Visitors following a guide robot see a light bar across its tail. This part closes the bar's window, spreads the light evenly and carries the two lamp boards behind it. The shell has a seat 312 x 22 mm with 8 mm corners, 1.6 mm below its outside, round a window of 306 x 16 mm. The outside leans inward by 1 degree toward the top, and is flat for the middle 290 mm, then curves away at each end on a radius of about 101 mm; the part should lie flush. Each board is 120 x 12 mm, has screw holes 110 mm apart, and is centred 72 mm to one side of the window's middle. It gets wiped daily and knocked by the odd bag. Volume: 1,000 a year.

Opal polycarbonate spreads the light and survives knocks, and moulding gives the curved ends and the board mounts in one piece.

The lens is 1.5 mm thick, which with a 0.1 mm bond line fills the 1.6 mm seat. Its outline is 311.2 x 21.2 mm, so 0.4 mm stays open all round for tolerance. Bonding on the 3 mm ledge leaves no screws in view.

Four bosses on the back, 17 and 127 mm either side of the middle, match the boards' holes. They are 6 mm across at the tip, with 2.3 mm pilots for 2.9 mm tapping screws, and pass through the 16 mm window with room to spare. They stand 9 mm high, which keeps the lamps back from the lens so that their spots blur. But the 120 mm boards stop 12 mm short of the middle and 21 mm short of the window's ends. From 9 mm behind, the middle gets only about a tenth of the light that falls in front of a board, and the ends get less, so with them the bar isn't even. As they also serve the robot's other lights, I have asked the boards' designer for a longer one for this bar: 160 mm long, centred 81 mm from the middle, with lamps from end to end. The two leave 2 mm between them at the middle and reach 8 mm past the window's ends, so that the ends are lit from both sides; the skirt's wall clears them there by 5.5 mm. Their screw holes stay in line with the bosses, which puts them 64 and 46 mm from the board's own middle; one board serves both sides, turned half round. The gate is on the lower edge, where its scar shows least.

The part in OpenSCAD (millimetres):

```openscad
// Rear lens. X runs along the bar, Y up and Z outward; the origin is in line with the window's middle, 131.5 mm inside the lens's outer face.

$fn = 96;
eps = 0.01;

SIDES = [1, -1];  // either way from the middle of a board's two holes

SEAM = 0.8;  // the lens is this much smaller than its seat, half of it on each side
REBATE = 1.6;  // depth of the lens's seat
BOND = 0.1;  // its bond line
DRAFT = 1;
PIN_DRAFT = 0.6;
SMALL_BOSS = [6, 2.3];  // outside and pilot for 2.9 tapping screws
BASE_HALF = 250;
BASE_REAR_R = 105;
BASE_FRONT_R = 135;
SKIRT_BOTTOM = 25;
SKIRT_TOP = 290;
LENS_H = 22;
REAR_LENS_Z = 226;
REAR_LENS_L = 312;
LENS_R = 8;
LENS_DEPTH = 112;
STRIP_HOLES = 110;
REAR_STRIPS = [-72, 72];  // midway between each board's holes; the 160 mm boards themselves are centred at 81
REAR_STRIP_SEAT = 121;

// A rounded prism along z.
module window(length, width, radius, start, end) {
    translate([0, 0, start])
        linear_extrude(end - start)
            offset(r = radius)
                square([length - 2 * radius, width - 2 * radius], center = true);
}

// A drafted boss along z, from its tip to its root, with a pilot that narrows toward the root.
module small_boss(x, y, tip, root) {
    length = root - tip;
    growth = length * tan(PIN_DRAFT);
    translate([x, y, tip])
        rotate_extrude()
            polygon([
                [SMALL_BOSS[1] / 2, 0],
                [SMALL_BOSS[0] / 2, 0],
                [SMALL_BOSS[0] / 2 + growth, length],
                [SMALL_BOSS[1] / 2 - growth, length]
            ]);
}

// The rear of the skirt with its two drafted corners, in the lens's frame.
module skirt_blank(wall = 0) {
    height = SKIRT_TOP - SKIRT_BOTTOM;
    radius = BASE_REAR_R - wall;
    hull()
        for (side = SIDES)
            translate([side * (BASE_HALF - BASE_REAR_R), SKIRT_BOTTOM - REAR_LENS_Z, BASE_FRONT_R - BASE_REAR_R])
                rotate([-90, 0, 0])
                    cylinder(h = height, r1 = radius, r2 = radius - height * tan(DRAFT), $fn = 720);
}

module strip_bosses(seat, centres) {
    for (c = centres, side = SIDES)
        small_boss(c + side * STRIP_HOLES / 2, 0, seat, BASE_FRONT_R);
}

// A lens that lies flush in its seat.
module rear_lens() {
    difference() {
        intersection() {
            skirt_blank();
            window(REAR_LENS_L - SEAM, LENS_H - SEAM, LENS_R - SEAM / 2, LENS_DEPTH, BASE_FRONT_R + eps);
        }
        difference() {
            skirt_blank(REBATE - BOND);
            strip_bosses(REAR_STRIP_SEAT, REAR_STRIPS);
        }
    }
}

rear_lens();
```
